The skirt encloses the wheels of an indoor robot, from 45 to 200 mm above the floor. Datum: floor, on the robot's vertical axis; x sideways, y backward.

It is lowered over a 584 x 564 mm base plate onto a deck at z = 197. The hood above starts at 567 x 547 mm, its sides leaning in 6°.

Through the top pass a 77 mm lidar at (0, -165), 4 mm pins at (±252, 65), 10 mm hood bushes at (±246, 108) and (±36, 246), and all equipment behind the lidar. The deck has M4 threads at (±62, -165), with 10 mm bushes. Growth should start from (0, 65).

The back carries, at z 122, a contact block (M4 at 90 x 26 mm, terminals 26 mm apart), at z 170, three 18 mm sensors (x 0, ±70) and, at z 125, two drop sensors (x ±199) with 25 mm windows. Each drop sensor's bracket lies inside the wall and has M3 threads 48 and 60 mm above the window's middle, measured along the wall.

Kicks, mops, damp warmth. 200 a year.

A wide, one-piece ring that gets kicked wants a tough material and no seams. I choose rotomoulded PA6 with a 3 mm wall, painted. It is moulded as a closed box, and the openings are routed afterwards. The 6° lean carries on the hood's side and also lets the part leave its mould.

The opening in the bottom is 590 x 570 mm: it passes the base plate with 3 mm to spare all round and leaves a narrow inward lip at the hem. In the top, one large opening behind the lidar clears the equipment, and an 83 mm hole clears the lidar itself.

Nylon can swell by 0.9% in damp warmth, which is 2.3 mm at the pins, 252 mm out. So the pins and the two bushes on the deck stand in slots that point at (0, 65), with 3 mm of travel each way. The hood's bushes pass through 11.2 mm holes. These can be round and close, because the bushes are screwed to the hood, which is of the same nylon and swells from the same point: they move with the skirt.

The model, in FreeCAD:

```python
"""Skirt."""

import math

import FreeCAD as App
import Part
from FreeCAD import Vector

SIDES = (-1, 1)
WALL = 3
BASE_W, BASE_D = 600, 580  # at the skirt's hem
BASE_FLAT, BASE_CORNER = 92, 200  # half of the straight front, and the corner's radius
BASE_DRAFT = 6
HEM_Z, SLOT_Z = 45, 200
LIP_ROUND = 4
SLOT_BACK = ((95, -95), (330, 35))  # the slot's back wall runs out to each flank


def grid(dx, dy, x=0.0, y=0.0):
    """Four places, dx by dy apart, round x, y."""
    return [(x + i * dx / 2, y + j * dy / 2) for j in SIDES for i in SIDES]


def pairs(*places):
    """Each place and its mirror image across the middle."""
    return [(s * x, y) for x, y in places for s in SIDES]


def base_inset(z, wall=0.0):
    """How far the base's side, or its inner face, stands in from the hem at that height."""
    return (z - HEM_Z) * math.tan(math.radians(BASE_DRAFT)) + wall / math.cos(math.radians(BASE_DRAFT))


def base_side(z, turn, along=0.0):
    """The plane that touches the base's side; turn is 0 at the front and 180 at the back."""
    a, lean = math.radians(turn), math.radians(BASE_DRAFT)
    out, r = Vector(math.sin(a), -math.cos(a), 0), BASE_CORNER - base_inset(z)
    centre = Vector(along, math.copysign(BASE_D / 2 - BASE_CORNER, out.y), z)
    x_dir = Vector(math.cos(a), math.sin(a), 0)
    z_dir = out * math.cos(lean) + Vector(0, 0, math.sin(lean))
    return App.Placement(centre + out * r, App.Rotation(x_dir, z_dir.cross(x_dir), z_dir, "ZXY"))


def rear_corner(x, z):
    """The plane that touches a rear corner of the base, x from the middle."""
    swing = math.degrees(math.asin((abs(x) - BASE_FLAT) / (BASE_CORNER - base_inset(z))))
    return base_side(z, math.copysign(180 - swing, x), math.copysign(BASE_FLAT, x))


DOWEL_HOLE = 4.3
ANCHOR = (0, 65)
SWELL = 3
SLIDE_D = 10
SLIDE_PLAY = 0.4
SLIDE_HOLE = 11.2  # the hood's bushes pass through the skirt, and bear on the heads of the hood's rivet nuts
HEM_FLANGE, BASE_WAY, WAY_FRONT = 5, 64, 14  # insets of the openings in skirt and hood
SKIRT_SCREWS, HOOD_SCREWS, HOOD_DOWELS = pairs((62, -165)), pairs((246, 108), (36, 246)), pairs((252, ANCHOR[1]))
DOCK = base_side(122, 180)
DOCK_PITCH = 26
DOCK_SCREWS = grid(90, DOCK_PITCH)
DOCK_STUDS = [(0, s * DOCK_PITCH / 2) for s in SIDES]
STUD_HOLE = 9
STERN, STERN_SENSORS, RECEIVER_AT, SENSOR_HOLE = base_side(170, 180), pairs((70, 0)), (0, 0), 18.5  # they look back and find the dock
CLIFF_REAR = pairs((199, 125))
CLIFF_WINDOW = 25
CLIFF_SCREWS = [(-48, 0), (-60, 0)]
X_DOWN = App.Placement(Vector(0, 0, 0), App.Rotation(Vector(0, 0, 1), -90))
CLIFFS = [rear_corner(*p) * X_DOWN for p in CLIFF_REAR]
CLEAR = {3: 3.4, 4: 4.5}
LIDAR_AT = (0, -165)
LIDAR_D = 77


def base_outline(inset, z=0.0):
    """Straight front and back, round corners, gently bowed flanks."""
    cy, reach = BASE_D / 2 - BASE_CORNER, BASE_W / 2 - BASE_FLAT - BASE_CORNER
    span = (cy ** 2 + reach ** 2) / (2 * reach)  # from a corner's centre to the flank's
    r, turn = BASE_CORNER - inset, math.asin(cy / span)
    px, py = BASE_FLAT + r * math.cos(turn), cy + r * math.sin(turn)
    middle = (math.pi / 2 + turn) / 2
    mx, my = BASE_FLAT + r * math.cos(middle), cy + r * math.sin(middle)
    edges = []
    for s in SIDES:
        back, front = Vector(s * BASE_FLAT, s * (cy + r), z), Vector(s * BASE_FLAT, -s * (cy + r), z)
        flank_start, flank_end = Vector(s * px, s * py, z), Vector(s * px, -s * py, z)
        edges += [
            Part.LineSegment(Vector(-s * BASE_FLAT, s * (cy + r), z), back).toShape(),
            Part.Arc(back, Vector(s * mx, s * my, z), flank_start).toShape(),
            Part.Arc(flank_start, Vector(s * (BASE_W / 2 - inset), 0, z), flank_end).toShape(),
            Part.Arc(flank_end, Vector(s * mx, -s * my, z), front).toShape(),
        ]
    return Part.Wire(edges)


def skirt_body(wall=0.0):
    body = Part.makeLoft([base_outline(base_inset(z, wall), z) for z in (HEM_Z + wall, SLOT_Z - wall)], True, True)
    rims = [e for e in body.Edges if e.BoundBox.ZLength < 1]
    return body.makeFillet(LIP_ROUND - wall, rims)


def holes_at(plane, places, d, deep, over=2.0):
    """Holes into the part, from over the plane to deep under it."""
    z_dir = plane.Rotation.multVec(Vector(0, 0, 1))
    return [Part.makeCylinder(d / 2, deep + over, plane.multVec(Vector(x, y, -deep)), z_dir) for x, y in places]


def through_top(wire):
    """A cutter through the skirt's top, from an outline at z = 0."""
    face = Part.Face(wire)
    face.translate(Vector(0, 0, SLOT_Z - WALL - 1))
    return face.extrude(Vector(0, 0, WALL + 2))


def slot_toward(anchor, at, width, travel=SWELL):
    """A slot that points at the anchor, with that travel each way."""
    r = width / 2
    a, b = Vector(-travel, -r, 0), Vector(travel, -r, 0)
    c, d = Vector(travel, r, 0), Vector(-travel, r, 0)
    outline = Part.Wire([
        Part.LineSegment(a, b).toShape(),
        Part.Arc(b, Vector(travel + r, 0, 0), c).toShape(),
        Part.LineSegment(c, d).toShape(),
        Part.Arc(d, Vector(-travel - r, 0, 0), a).toShape(),
    ])
    angle = math.degrees(math.atan2(at[1] - anchor[1], at[0] - anchor[0]))
    outline.Placement = App.Placement(Vector(*at, 0), App.Rotation(Vector(0, 0, 1), angle))
    return outline


def rear_way():
    """The opening between skirt and hood, behind the lidar's slot."""
    (x0, y0), (x1, y1) = ((x, y + WAY_FRONT) for x, y in SLOT_BACK)
    corners = [(-x1, 330), (-x1, y1), (-x0, y0), (x0, y0), (x1, y1), (x1, 330), (-x1, 330)]
    bounds = Part.makePolygon([Vector(x, y, 0) for x, y in corners])
    way = through_top(base_outline(BASE_WAY)).common(through_top(bounds)).Solids[0]
    return way.makeFillet(12, [e for e in way.Edges if e.BoundBox.ZLength > 1 and e.CenterOfMass.y < y1])


TOP = App.Placement(Vector(0, 0, SLOT_Z), App.Rotation())
OPENINGS = [
    Part.Face(base_outline(HEM_FLANGE, HEM_Z - 1)).extrude(Vector(0, 0, WALL + 2)),
    rear_way(),
    Part.makeCylinder(LIDAR_D / 2 + SWELL, WALL + 2, Vector(*LIDAR_AT, SLOT_Z - WALL - 1)),
    *(through_top(slot_toward(ANCHOR, p, width))
      for places, width in ((HOOD_DOWELS, DOWEL_HOLE), (SKIRT_SCREWS, SLIDE_D + SLIDE_PLAY)) for p in places),
]
CLIFF_HOLES = [holes for wall in CLIFFS for holes in ((wall, [(0, 0)], CLIFF_WINDOW), (wall, CLIFF_SCREWS, CLEAR[3]))]
HOLES = [
    (TOP, HOOD_SCREWS, SLIDE_HOLE),
    (DOCK, DOCK_SCREWS, CLEAR[4]),
    (DOCK, DOCK_STUDS, STUD_HOLE),
    (STERN, [*STERN_SENSORS, RECEIVER_AT], SENSOR_HOLE),
    *CLIFF_HOLES,
]
HOLE_DEEP = WALL + 3

skin = skirt_body().cut(skirt_body(WALL))
for opening in OPENINGS:
    skin = skin.cut(opening)
for plane, places, d in HOLES:
    for hole in holes_at(plane, places, d, HOLE_DEEP):
        skin = skin.cut(hole)

result = skin.removeSplitter()
Part.show(result)
```
